Fingers must not reach the drive chain from the steering clamp beside it. A removable cover already closes the chain's outer side and top; you design the fixed wall on the inner side.

It stands on the steel fork plate. Measure back from the steering axis, left from the fork's middle, and up from the plate. The chain's slot in the plate starts 80 mm back and runs from 22 to 44 mm left, and the cover's edge ends 19 mm left. The cover's slope starts near the plate 92 mm back and rises 105 mm in 156. The gearbox's side is 11.5 mm left, starting 204 mm back. The clamp's hub, 22 mm across, stands 80 mm back on the middle line. A fixed disc of 100 mm radius about the steering axis passes 18 mm above the plate.

Expect kicks of 250 N. Outdoors; 20 a year.

The wall has to fit between the cover's edge at 19 mm and the gearbox at 11.5 mm. A 4 mm plate from 13 to 17 mm left leaves 2 mm to the cover and 1.5 mm to the gearbox, and 5 mm of fork plate beside the chain's slot for a weld.

It runs from 92 to 214 mm back. That starts behind the clamp's hub and laps the gearbox by 10 mm, so no gap runs straight in from the side between wall and gearbox. The upper edge follows the cover's slope, from 6 mm high at the front to 88 mm at the back. The low front end also slips under the fixed disc when the fork turns.

The chain's slot starts 12 mm ahead of wall and cover, and with the wall alone a finger that slips under the disc could touch the chain there. So a 4 mm strip lies on the fork plate at the wall's foot, from 75 to 96 mm back and from 17 to 60 mm left. It leaves 2.5 mm under the cover's front edge, 14 mm under the disc and 6 mm to the chain. Its weld stays ahead of 92 mm, clear of the cover.

Two more ways to the chain stay open in the cover, and both must be closed before this is made; they are asked of the cover's designer. Behind the wall's end, a slit of 7.5 mm between cover and gearbox is open from above and from behind, with the chain less than 20 mm away: from 216 mm back, and down the rear wall too, the cover's edge must reach to 14 mm left, which leaves 2.5 mm. And where the cover's slope meets its level top, 248 mm back, the two folds leave a gap of 8.5 mm across the cover, with the chain some 10 mm below: a 1.5 mm strip, 20 mm wide and bent to the cover, must be welded over the gap's whole length.

A 250 N kick 80 mm up gives 20 N m. Even if only half of the 122 mm length takes it, the foot sees about 123 MPa, fine for S235. Wall and strip are laser-cut flat from 4 mm sheet, welded on, and coated with the fork.

CAD program (build123d, mm):

```python
"""Guard plate. It stands on the fork plate at the cover's inner side, and its upper edge follows the cover's slope. A strip at its foot covers the front of the chain's slot. x runs back from the steering axis, y up from the fork plate, and z from the face 17 mm left toward the fork's middle."""

from build123d import *

GUARD_T = 1.5
GUARD_TOE = 92
GUARD_KNEE = 248
GUARD_H = 108
GUARD_PLATE_T = 4
GUARD_PLATE_END = 214
GUARD_STRIP_START = 75
GUARD_STRIP_END = 96
GUARD_STRIP_W = 43  # from 17 to 60 mm left

toe, rise = 4 * GUARD_T, (GUARD_H - 2 * GUARD_T) / (GUARD_KNEE - GUARD_TOE)
with BuildPart() as plate:
    with BuildSketch() as outline:
        Polygon((GUARD_TOE, 0), (GUARD_PLATE_END, 0), (GUARD_PLATE_END, toe + rise * (GUARD_PLATE_END - GUARD_TOE)), (GUARD_TOE, toe), align=None)
        fillet(outline.vertices().sort_by(Axis.Y)[-2:], 2)
    extrude(amount=GUARD_PLATE_T)
    with Locations((GUARD_STRIP_START, 0, 0)):
        Box(GUARD_STRIP_END - GUARD_STRIP_START, GUARD_PLATE_T, GUARD_STRIP_W, align=(Align.MIN, Align.MIN, Align.MAX))  # covers the slot ahead of the wall

result = plate.part
```
